A flange spreader's jaws need a removable block each for the widest gaps, 1,200 a year. Measure lengths back from the jaw's tip and heights from the tool's centre plane.

The jaw is 64 mm wide. Its treads are at 2.95 mm (level only from 7 to 11 mm, then a 20° ramp from 11.5), 13 mm from 17, 22 mm from 35 and 32 mm from 53 to 66 mm, where the jaw's back starts to rise toward its tail at 17.5°. The roots at 35 and 53 mm have 1 mm radii. The jaw's seats for the block, on the first three treads, are ground in one holding. There is an M6 thread at 43.5 mm. The riser at 35 mm has a slot 2.5 mm deep, from 14.3 to 18 mm high. It is 42 mm wide at its floor and opens in 10 mm radii to 55 mm at the riser's face.

With a block on each jaw the pair must enter a 60 mm gap, and after opening by 26.5 mm stand at 75 mm or more. The flange presses with 137 kN, sometimes on only the first 8 mm. Blocks must fit any jaw, go on with gloves in the rain, and stay on if the screw works loose.

With 137 kN on as little as 8 mm of nose, the block would tip about its front if nothing carried it there. So its toe bears on the jaw's level land, with further seats on the 13 and 22 mm treads. I grind these three in one holding, so that all bear and any block fits. The heel stays as hardened and stands 0.3 mm clear of the top tread.

The nose is 28 mm high, so a pair starts at 56 mm and ends at 82.5 mm. It is 35 mm long; behind it the back rises to 41 mm and gives depth for a sunk M6 countersunk screw. A chamfer from 9.9 mm clears the jaw's ramp.

A 3.3 mm tongue enters the riser's slot with 0.2 mm of play above and below. It carries nothing in normal use and catches the block if the screw slackens. A groove 5 mm deep gives gloved fingers a hold. The block is forged in 42CrMo4, hardened and blackened.

The part in FreeCAD (millimetres):

```python
"""Stepped block."""

from math import radians, sqrt, tan
import FreeCAD as App
import Part
from FreeCAD import Vector

ROOT_R = 1
STEPS = [(0, 2.95), (17, 13), (35, 22), (53, 32)]  # where each step begins, and its half thickness
CSK_D = 13.6
M6_CLEAR = 6.6
BLOCK_W, BLOCK_L, BLOCK_NOSE, BLOCK_BACK, BLOCK_PLAY = 60, 71, 28, 41, 0.2
RISERS = [x - BLOCK_PLAY for x, _ in STEPS[1:]]
HOOK_Y = (14.3, 18)
HOOK_L = 2.5
HOOK_W = 42
HOOK_R = 8
TONGUE_PLAY = 0.2  # above and below: tongue and slot stay as hardened
TONGUE_Y, TONGUE_RUN = (HOOK_Y[0] + TONGUE_PLAY, HOOK_Y[1] - TONGUE_PLAY), sqrt(HOOK_R**2 - (HOOK_R - HOOK_L)**2)
BLOCK_RELIEF = 4  # chamfers that clear the jaw's tail and the root of its first step
HEEL_GAP = 0.3
BLOCK_TREADS = [*(y for _, y in STEPS[:-1]), STEPS[-1][1] + HEEL_GAP]
BLOCK_TOE, BLOCK_HEEL = (x - rise * tan(radians(60)) for x, rise in ((RISERS[0], BLOCK_RELIEF), (BLOCK_L, BLOCK_RELIEF - HEEL_GAP)))
BLOCK_SCREW_X, BLOCK_SINK_D, BLOCK_SINK = 43.5, 15, 2
GRIP_X, GRIP_W, GRIP_L, GRIP_DEPTH = 61, 12, 42, 5
RECESS_Y, RECESS_W, RECESS_L, RECESS_R, RECESS_DEPTH = 16, 13, 48, 3.5, 1

X, Y, Z = Vector(1, 0, 0), Vector(0, 1, 0), Vector(0, 0, 1)


def block_side():
    seats = [(x, y) for y, x0, x1 in zip(BLOCK_TREADS, [0, *RISERS], [*RISERS, BLOCK_HEEL]) for x in (x0, x1)]
    (x, y), (low, high) = seats[3], TONGUE_Y
    tongue = (x - ROOT_R, y), (x - ROOT_R, low), (x + HOOK_L, low), (x + HOOK_L, high), (x, high)
    corner_x, corner_y = seats[5]
    corner = (corner_x - ROOT_R, corner_y), (corner_x, corner_y + ROOT_R)
    return [
        seats[0], (BLOCK_TOE, STEPS[0][1]), (RISERS[0], STEPS[0][1] + BLOCK_RELIEF), seats[2],
        *tongue, seats[4], *corner, *seats[6:], (BLOCK_L, STEPS[-1][1] + BLOCK_RELIEF),
        (BLOCK_L, BLOCK_BACK), (STEPS[2][0], BLOCK_BACK), (STEPS[2][0], BLOCK_NOSE), (0, BLOCK_NOSE),
    ]


def edges_along(box, axis):
    return [e for e in box.Edges if abs(e.tangentAt(e.FirstParameter).dot(axis)) > 0.99]


points = [Vector(x, y, -BLOCK_W / 2) for x, y in block_side()]
block = Part.Face(Part.makePolygon(points + points[:1])).extrude(Z * BLOCK_W)
nose_root = Vector(STEPS[2][0], BLOCK_NOSE, 0)
block = block.makeFillet(ROOT_R, [e for e in block.Edges if e.CenterOfMass.distanceToPoint(nose_root) < 1e-4])

# ends of the tongue
tongue_end = Part.makeBox(
    BLOCK_L - RISERS[1], HOOK_Y[1], BLOCK_W,
    Vector(RISERS[1], 0, HOOK_W / 2 + TONGUE_RUN - HOOK_R),
)
tongue_end = tongue_end.makeFillet(HOOK_R, edges_along(tongue_end, Y))
block = block.cut(tongue_end).cut(tongue_end.mirror(Vector(0, 0, 0), Z))

# For an ISO 10642 M6 screw.
seat = Vector(BLOCK_SCREW_X, BLOCK_BACK - BLOCK_SINK, 0)
block = block.cut(Part.makeCylinder(BLOCK_SINK_D / 2, BLOCK_SINK, seat, Y))
block = block.cut(Part.makeCone(CSK_D / 2, 0, CSK_D / 2, seat, -Y))
block = block.cut(Part.makeCylinder(M6_CLEAR / 2, 25, seat, -Y))

grip_y = BLOCK_BACK - GRIP_DEPTH
x0, x1 = GRIP_X - GRIP_W / 2, GRIP_X + GRIP_W / 2
z = (GRIP_L - GRIP_W) / 2
grip = Part.Wire([
    Part.LineSegment(Vector(x0, grip_y, -z), Vector(x0, grip_y, z)).toShape(),
    Part.Arc(Vector(x0, grip_y, z), Vector(GRIP_X, grip_y, GRIP_L / 2), Vector(x1, grip_y, z)).toShape(),
    Part.LineSegment(Vector(x1, grip_y, z), Vector(x1, grip_y, -z)).toShape(),
    Part.Arc(Vector(x1, grip_y, -z), Vector(GRIP_X, grip_y, -GRIP_L / 2), Vector(x0, grip_y, -z)).toShape(),
])
block = block.cut(Part.Face(grip).extrude(Y * GRIP_DEPTH))

recess = Part.makeBox(
    RECESS_DEPTH, RECESS_W, RECESS_L,
    Vector(0, RECESS_Y - RECESS_W / 2, -RECESS_L / 2),
)
recess = recess.makeFillet(RECESS_R, edges_along(recess, X))

result = block.cut(recess).removeSplitter()
Part.show(result)
```
